This part is the rotating end of an outrunner motor that drives a 1.5 m wooden propeller directly, at up to 2,600 rpm, 47 N m and about 0.6 kN of thrust. Heights are below the propeller's seat. The propeller is held by six M6 screws on a 56 mm circle, clamped with 10 kN under a 76 mm plate. The shaft has a 25.01 mm journal and a 34 x 4 mm flange that must lie below the seat. A steel magnet ring, 164 mm bore and 170 mm outside, begins at 11 mm and has six M3 screws at 18 mm. The bearing's inner ring, 32 mm across, needs a stop at 22 mm. The windings reach up to 18 mm, out to 74 mm radius, and need cooling air. Rain gets in. The need is 400 a year.

Everything here must run true to the shaft, so I turn the piece from 6061-T6 bar and then mill and drill it. A casting would need nearly all the same cuts.

The hub is 76 mm across, like the clamp plate, and 13 mm thick for the M6 threads. The 24.97 mm bore is a 0.04 mm press fit on the journal, and a recess takes the shaft's flange. A 31 mm nose reaches down to stop the bearing's inner ring.

The web is 4 to 5 mm thick and clears the windings by 5 mm. Two rings of ten slots let air through, and water out when the motor hangs.

At the rim an 11 mm skirt, 164.08 mm across, is pressed into the magnet ring. Six M3 threads back up the fit: 47 N m at 82 mm radius is 96 N a screw. The skirt's 5 mm wall gives them their depth.

The part in CadQuery (millimetres):

```python
"""Bell. z runs up from the motor's foot to the propeller's seat at z = 80 (MOTOR_H); the brief's heights count down from that seat."""

import math
import cadquery as cq

PROP_PCD = 56
PROP_SCREWS = 6
MOTOR_D, MOTOR_H = 170, 80
RING_BORE = 164
SKIRT_BORE, RING_FIT, RING_SCREWS, RING_SCREW_Z = 154, 0.08, 6, 62  # the ring is pressed on the bell's skirt and screwed to it
BEARING_BORE = 25
BEARING_W = 12
BEARING_Z = (10, 46)
BELL_BORE = BEARING_BORE - 0.03
CARRIER_H = BEARING_Z[1] + BEARING_W
BELL_Z, BELL_SEAT_Z, BELL_RIM_Z, BELL_ROOT_Z, BELL_HUB_D, NOSE_D = 67, 69, 71, 72, 76, 31
VENTS = [(52, 13, 10, 12, 0), (70, 13, 10, 17, 18)]  # radius, width, count, arc, first angle
SHAFT_FLANGE_D = 34
SHAFT_FLANGE_T = 4


def circle(diameter, count, first=0):
    return [(diameter / 2 * math.cos(a), diameter / 2 * math.sin(a)) for a in (math.radians(first + 360 * k / count) for k in range(count))]


def turned(*profile):
    """The solid that the outline (radius, z) sweeps about z."""
    return cq.Workplane("XZ").polyline(profile).close().revolve(360, (0, 0, 0), (0, 1, 0))


def arc_slots(radius, width, count, arc, first):
    inner, outer, half = radius - width / 2, radius + width / 2, math.radians(arc / 2)
    slots = cq.Workplane("XY")
    for k in range(count):
        middle = math.radians(first + 360 * k / count)

        def at(r, angle, along=0):
            """The point at radius r and angle, moved along the tangent."""
            a = middle + angle
            return (r * math.cos(a) - along * math.sin(a), r * math.sin(a) + along * math.cos(a))

        slots = (
            slots.moveTo(*at(inner, -half))
            .threePointArc(at(inner, 0), at(inner, half))
            .threePointArc(at(radius, half, width / 2), at(outer, half))
            .threePointArc(at(outer, 0), at(outer, -half))
            .threePointArc(at(radius, -half, -width / 2), at(inner, -half))
            .close()
        )
    return slots


RIM_D = RING_BORE + RING_FIT
BELL_SKIRT = [(RIM_D / 2 - 0.5, CARRIER_H), (RIM_D / 2, CARRIER_H + 0.5), (RIM_D / 2, BELL_SEAT_Z), (MOTOR_D / 2, BELL_SEAT_Z)]
BELL_OVER = [(MOTOR_D / 2, BELL_RIM_Z - 0.8), (MOTOR_D / 2 - 0.8, BELL_RIM_Z), (BELL_HUB_D / 2 + 4, BELL_ROOT_Z), (BELL_HUB_D / 2, BELL_ROOT_Z + 4), (BELL_HUB_D / 2, MOTOR_H)]
BELL_INSIDE = [(SHAFT_FLANGE_D / 2 + 0.5, MOTOR_H), (SHAFT_FLANGE_D / 2 + 0.5, MOTOR_H - SHAFT_FLANGE_T - 0.5), (BELL_BORE / 2 + 0.6, MOTOR_H - SHAFT_FLANGE_T - 0.5),
               (BELL_BORE / 2, MOTOR_H - SHAFT_FLANGE_T - 1.1), (BELL_BORE / 2, CARRIER_H)]

bell = turned(*BELL_SKIRT, *BELL_OVER, *BELL_INSIDE)
bell = bell.cut(
    cq.Workplane("XY", origin=(0, 0, CARRIER_H))
    .circle(SKIRT_BORE / 2)
    .circle(NOSE_D / 2)
    .extrude(BELL_Z - CARRIER_H)
)
for vents in VENTS:
    bell = bell.cut(arc_slots(*vents).extrude(MOTOR_H))
for x, y in circle(RIM_D + 1, RING_SCREWS):
    screw = cq.Plane(origin=(x, y, RING_SCREW_Z), xDir=(0, 0, 1), normal=(x, y, 0))
    bell = bell.cut(cq.Workplane(screw).circle(1.5).extrude(-(RIM_D - SKIRT_BORE)))
bell = bell.cut(cq.Workplane("XY").pushPoints(circle(PROP_PCD, PROP_SCREWS)).circle(3).extrude(MOTOR_H))

result = bell
```
